The spout of a dosing pump is a soft tube, 4 mm outside, carried by a PP arm. This part ties both to the pump. Distances run outward from the port's floor.
- Port: 9 mm deep, 15 mm bore at the floor, then an M16×1 thread. A 4 mm keyway runs its full depth, centred 7.5 mm below the axis.
- At the floor, a 4×1.5 O-ring must seal tube and port.
- A separate M16×1 nut, 12.1 mm bore, turns round this part and presses it inward from 2.5 mm, with up to 0.5 N·m.
- The arm is joined for good. It begins at 12.5 mm as a sleeve 14 mm outside. Its outlet hangs 48.5 mm below the axis and must always point down.
- The key must engage before the nut does.
- 0.5 bar, 2.4 bar at stall.
- Splashes of reagent and 70% ethanol; 10 to 40 °C.
- 3,000 a year.

Three jobs meet here: squeezing the O-ring, holding the arm's angle and carrying its root. The O-ring keeps liquid away, so I can use PP with 30% glass. It is stiff under the nut, whose thrust is roughly 500 N·mm / (0.2 × 16 mm) = 156 N, and it welds to the PP arm.

- **Seal:** a 45° cone in the inner end wedges the ring against tube and floor. The room left would hold a circle of 1.23 mm, so the 1.5 mm cord is squeezed by 18%. The flange lands on the floor, which limits this.
- **Angle:** a 3.85 mm lug under the flange slides in the keyway. It is in by 2.5 mm before the nut reaches its thread. Its play is 0.075 mm each way, and the 14.6 mm flange can shift 0.2 mm the other way in its bore. Together they let the outlet swing up to (0.075 + 0.2) / 7.5 × 48.5 − 0.2 = 1.6 mm each way. That is a tilt of about 2°, so it still points down.
- **Arm:** a 10 mm tenon with a flat below enters the arm by 11.5 mm and leaves 2 mm of wall in the sleeve.

A flat on the flange's rim takes the mould's gate.

The model, in build123d:

```python
"""Gland. Its cone wedges the O-ring against both the tube and the floor of the port; its lug finds the keyway before the nut's thread starts."""

from math import radians, tan
from build123d import *

DRAFT = 0.6
GATE_SINK = 0.4
BLOCK_D = 40
ARM_PORT = (16, 1, 9, 7.3)
TUBE_D = 4
GLAND_X, GLAND_D, GLAND_FLANGE, GLAND_CONE = BLOCK_D / 2 - ARM_PORT[2], 11.6, 2.5, 2.1
GLAND_R = 7.3  # of its flange
KEYWAY_D, KEYWAY_R, TENON_D, TENON_FLAT = 4, 7.5, 10, 4.2  # they keep the tip pointing down
ARM_SOCKET = (23.5, 35)
CUT = Mode.SUBTRACT


def turned(*profile):
    """A solid of revolution about z."""
    with BuildPart() as p:
        with BuildSketch(Plane.XZ):
            Polygon(*profile, align=None)
        revolve(axis=Axis.Z)
    return p.part


def ring(bore, d, z0, z1):
    return turned((bore / 2, z0), (d / 2, z0), (d / 2, z1), (bore / 2, z1))


def spindle(outline, *grooves):
    with BuildPart() as p:
        add(turned((0, outline[0][1]), *outline, (0, outline[-1][1])))
        for r, z0, z1 in grooves:
            add(ring(2 * r, 50, z0, z1), mode=CUT)
    return p.part


def pin(d, length, draft=DRAFT):
    """A boss or core pin: d at z = 0, and wider toward z = length."""
    return spindle([(d / 2, 0), (d / 2 + abs(length) * tan(radians(draft)), length)])


def tenon(length):
    """The gland's end in the arm, with a flat below."""
    with BuildPart() as p:
        add(pin(TENON_D, length, -DRAFT))
        split(bisect_by=Plane(Pos(0, -TENON_FLAT) * Rot(-90 - DRAFT, 0, 0)))
    return p.part


step, length, bore = ARM_SOCKET[0] - GLAND_X, ARM_SOCKET[1] - GLAND_X, TUBE_D / 2 + 0.12
with BuildPart() as p:
    add(spindle([(GLAND_R, 0), (GLAND_R - 0.05, GLAND_FLANGE), (GLAND_D / 2 + 0.1, GLAND_FLANGE), (GLAND_D / 2, step)]))
    split(bisect_by=Plane(Pos(GLAND_R - GATE_SINK, 0) * Rot(0, -90 - DRAFT, 0)))  # flat for the gate
    with Locations((0, -KEYWAY_R)):
        add(pin(KEYWAY_D - 0.15, GLAND_FLANGE, -DRAFT))
    with Locations((0, 0, step)):
        add(tenon(length - step))
    add(spindle([(TUBE_D / 2 + GLAND_CONE, 0), (bore, GLAND_CONE - 0.12), (bore + 0.25, length)]), mode=CUT)

result = p.part
```
